The arm support of a lifting suit ends at the wearer's wrist. It pulls upward there with up to 125 N, half of a 25 kg load. Design the right-hand glove that spreads this pull and carries the closures, and leave the fingers free to grip.

Positions are along the hand from its middle, plus toward the fingers:

- **Girth:** about 205 mm at -78, 235 in the middle, 260 at +78. In the middle the hand is 80 mm broad and 52 thick.
- **Thumb:** on the upper side at +30, about 14 mm from that side's middle toward the palm, and about 38 mm across.
- **Wrist wrap:** sewn on by its start, from -70 to -10. The pull comes in here.
- **Palm band:** sewn on by its start, from +56 to +72.

Both closures go round more than once and draw the glove tight. Expect sweat, dust, rough boxes and frequent washing. 60 a year, and 60 mirrored.

A hand widens toward the knuckles, so a straight strip would gape at one end. This glove is one piece of 2 mm neoprene cloth, cut as part of a ring with a radius of 640 mm. It is 240 mm long in the middle, 211 at the wrist end and 269 at the knuckles, which follows the girths given. Neoprene stretches, grips the skin under the pull and stands washing. The stretch is needed to put the glove on: its wrist end, 205 mm round inside, must pass over knuckles of 260. That is 27 %, and more as the thumb's root goes through, so the cloth is faced with stretch jersey.

The piece goes round the hand once and is sewn shut in the palm. The closures need no second layer beneath them, since they draw the glove tight themselves.

It is 156 mm wide, from -78 to +78. So it reaches past the wrist wrap by 8 mm and past the palm band by 6, and neither rubs on bare skin.

The thumb hole is 42 mm, with a ring of stitches 4 mm outside its edge. Both long edges are stitched 5 mm in, so they don't fray or roll. All these rows are sewn in zigzag, because a straight lockstitch would burst when the hand goes in.

The model, in CadQuery:

```python
"""Right glove, in its own frame: the palm lies up, +y points to the fingers and +x to the thumb.

The origin is on the inner face at the palm's seam, in the middle of the hand's length.
"""

import math
import cadquery as cq

RIGHT = -1
STITCH_W = 0.8
STITCH_DEPTH = 0.3
PLY_GAP = 0.5
GLOVE_T, GLOVE_L, GLOVE_R, GLOVE_SIDE, GLOVE_TOP, GLOVE_FLARE = 2, 156, 17, 46, 18, 640
THUMB_D = 42
THUMB_AT = 30
EDGE_SEAM = 5

side = RIGHT
allowance = math.pi / 2 * (GLOVE_R + GLOVE_T / 2)


def point(place, x=0, y=0, z=0):
    return cq.Vector((place * cq.Location((x, y, z))).toTuple()[0])


def spine(s):
    """The place that lies s along the curved middle line of the flat blank."""
    radius = side * GLOVE_FLARE
    return cq.Location((0, radius, 0), (0, 0, 1), math.degrees(s / radius)) * cq.Location((0, -radius, 0))


# The body is one turn, sewn shut in the palm: four square bends, skewed to follow the flare
skew = math.degrees((GLOVE_TOP + allowance) / 2 / GLOVE_FLARE)
half = GLOVE_SIDE / 2 - PLY_GAP
along_bend = allowance / math.cos(math.radians(skew))
starts, folds, lines = [0], [cq.Location()], []
for i, straight in enumerate((half, GLOVE_TOP, GLOVE_SIDE, GLOVE_TOP)):
    start = starts[-1] + straight
    line = (
        spine(start + along_bend / 2)
        * cq.Location((0, 0, 0), (0, 0, 1), side * skew * (-1) ** i)
        * cq.Location((-allowance / 2, 0, 0))
    )
    turn = (
        line
        * cq.Location((0, 0, -GLOVE_R), (0, 1, 0), 90)
        * cq.Location((-allowance, 0, GLOVE_R))
        * line.inverse
    )
    lines.append(line)
    starts.append(start + along_bend)
    folds.append(folds[-1] * turn)


def inner_point(face):
    corners, triangles = face.tessellate(0.1)
    a, b, c = max(
        ([corners[i] for i in triangle] for triangle in triangles),
        key=lambda t: (t[1] - t[0]).cross(t[2] - t[0]).Length,
    )
    return (a + b + c) * (1 / 3)


def lift(p, z):
    """Where a point of the flat bend zone comes to lie, at height z in the stock."""
    turn = math.pi / 2 * p.x / allowance
    return cq.Vector((GLOVE_R + z) * math.sin(turn), p.y, (GLOVE_R + z) * math.cos(turn) - GLOVE_R)


def rolled(zone, floor, top):
    """One bend, between two heights in the stock: a sector of a drum, trimmed to the part of the blank that lies in it."""
    box = zone.BoundingBox()
    low, high = box.ymin - 1, box.ymax + 1
    drum = (
        cq.Workplane("YZ", origin=(0, 0, -GLOVE_R))
        .moveTo(low, GLOVE_R + floor)
        .rect(high - low, top - floor, centered=False)
        .revolve(90, (0, 0), (1, 0))
        .val()
    )
    knives = []
    for edge in zone.Edges():
        steps = max(8, int(90 * edge.BoundingBox().xlen / allowance / 8))
        points = [edge.positionAt(i / steps) for i in range(steps + 1)]
        if min(max(abs(p.x - end) for p in points) for end in (0, allowance)) > 0.0001:
            rails = [
                cq.Edge.makeSpline([lift(p, z) for p in points], parameters=[float(i) for i in range(steps + 1)])
                for z in (floor - 0.3, top + 0.3)
            ]
            knives.append(cq.Face.makeRuledSurface(*rails))
    inside = lift(inner_point(zone), (floor + top) / 2)
    return next(bit for bit in drum.split(*knives).Solids() if bit.isInside(inside))


def bend_zone(line):
    corners = [(0, -85, 0), (allowance, -85, 0), (allowance, 85, 0), (0, 85, 0)]
    return cq.Face.makeFromWires(cq.Wire.makePolygon(corners, close=True)).moved(line)


def bent(outline, floor=0, top=GLOVE_T):
    """The piece that this outline gives when it is cut from the blank's stock and bent, between these two heights."""
    zones = [bend_zone(line) for line in lines]
    bits = []
    for face in outline.cut(*zones).Faces():
        middle = inner_point(face).toTuple()
        before = [point(line.inverse, *middle).x < 0 for line in lines]
        fold = folds[[*before, True].index(True)]
        flat = cq.Solid.extrudeLinear(face, cq.Vector(0, 0, top - floor))
        bits.append(flat.moved(fold * cq.Location((0, 0, floor))))
    for line, fold, zone in zip(lines, folds, zones):
        for part in outline.intersect(zone).Faces():
            bits.append(rolled(part.moved(line.inverse), floor, top).moved(fold * line))
    return bits[0].fuse(*bits[1:], tol=0.0001).clean()


def glove_arc(along, inset=0):
    """Three points of the line round the hand that lies so far along it."""
    stations = (spine(inset), spine(starts[2] + GLOVE_SIDE / 2), spine(starts[-1] + half - inset))
    return [point(station, y=-side * along) for station in stations]


thumb_hole = point(spine(starts[1] - 5), y=-side * THUMB_AT)

# Flat pattern
wrist, knuckles = glove_arc(-GLOVE_L / 2), glove_arc(GLOVE_L / 2)
border = cq.Wire.assembleEdges(
    [
        cq.Edge.makeThreePointArc(*wrist),
        cq.Edge.makeLine(wrist[2], knuckles[2]),
        cq.Edge.makeThreePointArc(*reversed(knuckles)),
        cq.Edge.makeLine(knuckles[0], wrist[0]),
    ]
)
thumb = cq.Wire.makeCircle(THUMB_D / 2, thumb_hole, cq.Vector(0, 0, 1))
pattern = cq.Face.makeFromWires(border, [thumb])

# A line of stitches is sunk into the outer face along each seam
seams = [
    cq.Edge.makeThreePointArc(*glove_arc(along, 2))
    for along in (-GLOVE_L / 2 + EDGE_SEAM, GLOVE_L / 2 - EDGE_SEAM)
]
seams += [
    cq.Edge.makeCircle(THUMB_D / 2 + EDGE_SEAM - 1, thumb_hole, cq.Vector(0, 0, 1), start + 2, start + 178)
    for start in (0, 180)
]
rows = []
for seam in seams:
    stitches = cq.Face.makeFromWires(cq.Wire.assembleEdges([seam]).offset2D(STITCH_W / 2)[0])
    rows.append(bent(stitches, GLOVE_T - STITCH_DEPTH, GLOVE_T + STITCH_DEPTH))

result = cq.Workplane(obj=bent(pattern).cut(*rows).clean())
```
